- Side wall of a telescopic fork's middle stage, two per stage. Datum: the wall's centre.
- Rollers in two rows, 41 mm above and below the centre, at ±195 and ±545 mm: 18 mm studs, 36.5 mm long, with nuts 15.8 mm high.
- Guide pads in both rows, held by M6 screws at ±310 and ±430 mm.
- A ground 12 mm pin for a chain wheel at ±535 mm, centre height. It must not work loose.
- The fixed member's top is 77 mm below the centre, the load deck's underside 78 mm above.
- At full reach the payload puts 9.0 kN on the lower roller at 195 mm and 6.6 kN on the one at 545 mm, and bends the wall with 2.3 kN m at 195 mm.
- Dry indoor duty; 48 a year.

Bending at the inner stud holes decides the height. A plate 124 mm high and 20 mm thick, less two 18 mm holes, keeps 1.95 million mm⁴, so 2.3 kN m gives 73 MPa. It leaves 15 mm to the fixed member and 16 mm to the deck.

The studs allow up to 20.7 mm of wall under their nuts, which fits the 20 mm. I use S355, laser-cut, with the stud and pin holes finished by drilling and reaming. At 1150 mm long, 21 mm of steel stands beyond the end studs.

The chain wheel's pins sit in holes reamed 0.03 mm under size, so plain ground bar holds by its press fit. All holes are symmetrical about both centre lines, and one plate fits every position. Corners have a 10 mm radius.

CAD program (OpenSCAD, mm):

```openscad
/* Middle cheek, drawn flat: x runs along the fork, y is up, and z = 0 is the face on the rollers' side, 10 mm from the wall's centre. */

$fn = 96;

SIDES = [1, -1];
CLEAR_6 = 6.6;
PRESS = 0.03;
PLATE_T = 20;
FORK_L = 1150;
FORK_STUD = 18;
MIDDLE_ROLLER_XS = [for (s = SIDES, x = [195, 545]) s * x];
RACE_OFFSET = 29;
LEVEL = 70;
ROW = LEVEL - RACE_OFFSET;
MIDDLE_H = 124;
GLIDE_X = 370;
GLIDE_SCREW = 60;
GLIDE_SCREW_XS = [for (s = SIDES, t = SIDES) s * GLIDE_X + t * GLIDE_SCREW];
PULLEY_X = 535;
PULLEY_PIN = 12;
PIN_HOLE = PULLEY_PIN - PRESS;
eps = 0.1;

module through(d, points = [[0, 0]]) {
    for (p = points)
        translate([p[0], p[1], -eps])
            cylinder(d = d, h = PLATE_T + 2 * eps);
}

module oblong(width, height, radius) {
    offset(r = radius)
        square([width - 2 * radius, height - 2 * radius], center = true);
}

difference() {
    linear_extrude(height = PLATE_T)
        oblong(FORK_L, MIDDLE_H, 10);

    for (s = SIDES) {
        through(FORK_STUD, [for (x = MIDDLE_ROLLER_XS) [x, s * ROW]]);
        through(CLEAR_6, [for (x = GLIDE_SCREW_XS) [x, s * ROW]]);
        through(PIN_HOLE, [[s * PULLEY_X, 0]]);
    }
}
```
